Close the gear case on a floor robot's right wheel arm, and carry the arm's outer pivot. Datum: pivot axis, x to the wheel axle, y down, z outboard from the motor's face.

- Case rim at z 6: radius 14.6 about the pivot, 20.6 about the axle (x 56), wall 1.6; 2.2 mm screws at (26, ±19.5) and (79, 0).
- 2 mm gear pins end at x 16, z 15.5 and x 34, z 16.9.
- Gears: pinion 8.8 mm across at x 16, to z 10.4; 29.6 mm across at x 34, to z 10, with its pinion to z 15.6; nylon output gear 34.7 across, to z 15.4, with a 9 mm journal to z 18.6, at 88 rpm.
- Pivot saddle: 6.3 bore, z 8.2 to 10.5.
- Spring: 17 N along +x at y −25.6, z 6.8.
- Wall at z 19.2 to 21.5, with stop notches at radius 24, the upper one 6.4 mm wide, for 30° of swing.
- Switch lever to press at full drop: (−4, −21.5), tip at z 1.6.

Worst wheel load 38 N, and drive torque at the wheel 0.7 N·m at its peak, either way. Dust, no oil. 60,000 a year.

The cover is a gear lid, a bearing and a lever under constant pull. Acetal suits all three: it runs dry against the nylon journal and creeps little. It is injection moulded with 1.6 mm walls and 1° of draft on the case walls.

A dome rises over the two large gears and both pins, about 1 mm clear of the gears' tips. Near the pivot the lid stays flat, which leaves room for a 6 mm trunnion in the saddle. Blind bores steady both gear pins, and a 9.2 mm bore carries the journal.

The horn grows from the plate, with a notch for the spring's hook at 25.6 mm. A 3 mm peg on it reaches in to z −0.7 and presses the switch.

The stop is a hollow 6 mm peg at radius 24. At worst the wheel drives backward or brakes at its peak torque, which also lifts the arm, and the peg takes (38 × 56 + 700 − 17 × 25.6) / 24 = 100 N. Acting 2.7 mm from the root, that gives about 13 MPa. The screw lugs join the wall at full width.

The part in build123d (millimetres):

```python
"""Right arm cover."""

import math
from build123d import *

DRAFT, CASE_DRAFT = 0.6, 1
CASE = 1.6
FAR = 200  # past the edge of every piece
SMALL_CLEAR = 2.5
SMALL_BOSS = 4.6
WHEEL_STAGES = [(0.5, 12, 52), (0.6, 12, 48), (0.8, 13, 42)]  # module, pinion, wheel: 56 to 1
SHAFTS = [sum(m * (a + b) / 2 for m, a, b in WHEEL_STAGES[:k]) for k in range(4)]
ARM_LENGTH = SHAFTS[3]
ARM_SPLIT, ARM_DOME = 6, 16
ARM_SCREWS = [(26, 19.5), (26, -19.5), (79, 0)]
TRUNNION_D = 6
STOP_R, STOP_D, HORN_R = 24, 6, 25.6
DROP_PEG = (-4, 21.5)
PLANES = {"Z": (Plane.XY, 1), "X": (Plane.YZ, 1), "Y": (Plane.XZ, -1)}


def polar(r, angle, about=(0, 0)):
    return about[0] + r * math.cos(math.radians(angle)), about[1] + r * math.sin(math.radians(angle))


def outline(*points):
    """A closed polygon; a third number rounds that corner."""
    face = Face(Wire.make_polygon([p[:2] for p in points]))
    for x, y, r in (p for p in points if len(p) == 3):
        face = face.fillet_2d(r, [face.vertices().sort_by_distance((x, y, 0))[0]])
    return face if face.normal_at().Z > 0 else -face


def rect(x0, x1, y0, y1, r=0):
    return outline(*[(x, y, r) if r else (x, y) for x, y in ((x0, y0), (x1, y0), (x1, y1), (x0, y1))])


def disc(d, at=(0, 0)):
    return Face(Wire.make_circle(d / 2, Plane((*at, 0))))


def discs(d, points):
    return [disc(d, at) for at in points]


def wrapped(a, ra, b, rb):
    """Two circles and the tangents that join them."""
    way = math.degrees(math.atan2(b[1] - a[1], b[0] - a[0]))
    turn = math.degrees(math.acos((ra - rb) / math.dist(a, b)))
    p, q, r, s = polar(ra, way + turn, a), polar(ra, way - turn, a), polar(rb, way - turn, b), polar(rb, way + turn, b)
    return Face(Wire([Edge.make_three_point_arc(p, polar(ra, way + 180, a), q), Edge.make_line(q, r), Edge.make_three_point_arc(r, polar(rb, way, b), s), Edge.make_line(s, p)]))


def prisms(sketch, start, end, draft=DRAFT, way="Z"):
    """The sketch extruded along an axis, true to size at start and narrowing toward end."""
    plane, sign = PLANES[way]
    base, length, solids = plane.offset(sign * start), sign * (end - start), []
    for face in [f for s in (sketch if isinstance(sketch, list) else [sketch]) for f in s.faces()]:
        solid = Solid.extrude(base * face, base.z_dir * length)
        if draft:
            sides = [f for f in solid.faces() if abs(f.normal_at().dot(base.z_dir)) < 0.5]
            solid = solid.draft(sides, base if length > 0 else -base, draft)
        solids.append(solid)
    return solids


def pad(sketch, start, end, draft=DRAFT, way="Z"):
    add(prisms(sketch, start, end, draft, way))


def pocket(sketch, start, end, draft=DRAFT, way="Z"):
    add(prisms(sketch, start, end, draft, way), mode=Mode.SUBTRACT)


def holes(d, points, start, end, way="Z"):
    pocket(discs(d, points), start, end, 0, way)


def spun(*profile):
    """A profile of (r, z) revolved about z, with its seam toward -y."""
    return Solid.revolve(Plane.XZ * outline(*profile), 360, Axis.Z).rotate(Axis.Z, -90)


def turned(*profile, mode=Mode.ADD):
    with BuildSketch(Plane.XZ) as section:
        add(outline(*profile))
    revolve(section.sketch, Axis.Z, mode=mode)


def seat(d, mouth, floor, at=(0, 0), lead=0.3):
    """A bore with a lead-in chamfer at its mouth."""
    into = math.copysign(1, floor - mouth)
    add(Pos(*at) * spun((0, mouth), (d / 2 + lead, mouth), (d / 2, mouth + lead * into), (d / 2, floor), (0, floor)), mode=Mode.SUBTRACT)


GEAR_PIN_D = 2
PIN_FEET = (-0.5, 0.9)


def arm_outline(inset=0):
    return wrapped((0, 0), 14.6 - inset, (ARM_LENGTH, 0), 20.6 - inset)


def dome_outline(inset=0):
    front = wrapped((SHAFTS[1], 0), 7 - inset, (SHAFTS[2], 0), 17.4 - inset) & rect(0, SHAFTS[2], -FAR, FAR)
    return front.fuse(wrapped((SHAFTS[2], 0), 17.4 - inset, (ARM_LENGTH, 0), 20 - inset))


def arm_ears():
    """The lugs for the cover's screws, which join the wall at their full width."""
    r = SMALL_BOSS / 2 + 0.4
    return [wrapped(at, r, polar(3, inward, at), r) for at, inward in zip(ARM_SCREWS, (-90, 90, 180))]


def make_left_arm_cover():
    plate, top = ARM_SPLIT + CASE, ARM_DOME + CASE
    with BuildPart() as cover:
        pad([arm_outline(), *arm_ears()], ARM_SPLIT, plate, CASE_DRAFT)
        # the horn, with a notch for the spring's hook and a peg that presses the drop switch when the wheel hangs
        pad(outline((-7, 10), (8, 10), (2, HORN_R - 4), (2, HORN_R + 3.5, 1), (-3, HORN_R + 3.5, 1), (-3, HORN_R + 1.5), (-1.5, HORN_R), (-7, HORN_R - 3.5)), ARM_SPLIT, plate, 0)
        pad(disc(3, DROP_PEG), ARM_SPLIT, -0.7)
        pad(dome_outline(), plate, top, CASE_DRAFT)
        pocket(dome_outline(CASE), ARM_SPLIT, ARM_DOME, CASE_DRAFT)
        pad(arm_outline(CASE + 0.15).cut(arm_outline(CASE + 1.1)) & rect(-FAR, 6, -FAR, FAR), ARM_SPLIT, ARM_SPLIT - 1, 0)  # locating lip
        turned((1.4, plate), (4.5, plate), (4.5, plate + 0.3), (TRUNNION_D / 2, plate + 0.3), (TRUNNION_D / 2 - 0.05, plate + 3), (TRUNNION_D / 2 - 0.4, plate + 3.4), (1.5, plate + 3.4))
        pad(disc(STOP_D, (STOP_R, 0)).cut(disc(2.8, (STOP_R, 0))), top, top + 3.8)
        pad(disc(4.8, (SHAFTS[1], 0)), ARM_DOME + 1, 10.6, 1.5)
        pad(disc(5, (SHAFTS[2], 0)), top + 0.6, ARM_DOME - 0.2, 0)
        pad(disc(12.4, (ARM_LENGTH, 0)), ARM_DOME - 0.4, top + 1, 0)
        seat(GEAR_PIN_D + 0.05, 10.6, ARM_DOME + PIN_FEET[0] + 0.2, (SHAFTS[1], 0))
        seat(GEAR_PIN_D + 0.05, ARM_DOME - 0.2, ARM_DOME + PIN_FEET[1] + 0.2, (SHAFTS[2], 0))
        seat(9.2, ARM_DOME - 0.4, top + 1, (ARM_LENGTH, 0))
        holes(SMALL_CLEAR, ARM_SCREWS, ARM_SPLIT - 1, plate)
    return cover.part


with BuildPart() as cover:
    add(mirror(make_left_arm_cover(), Plane.XZ, Mode.PRIVATE))

result = cover.part
```
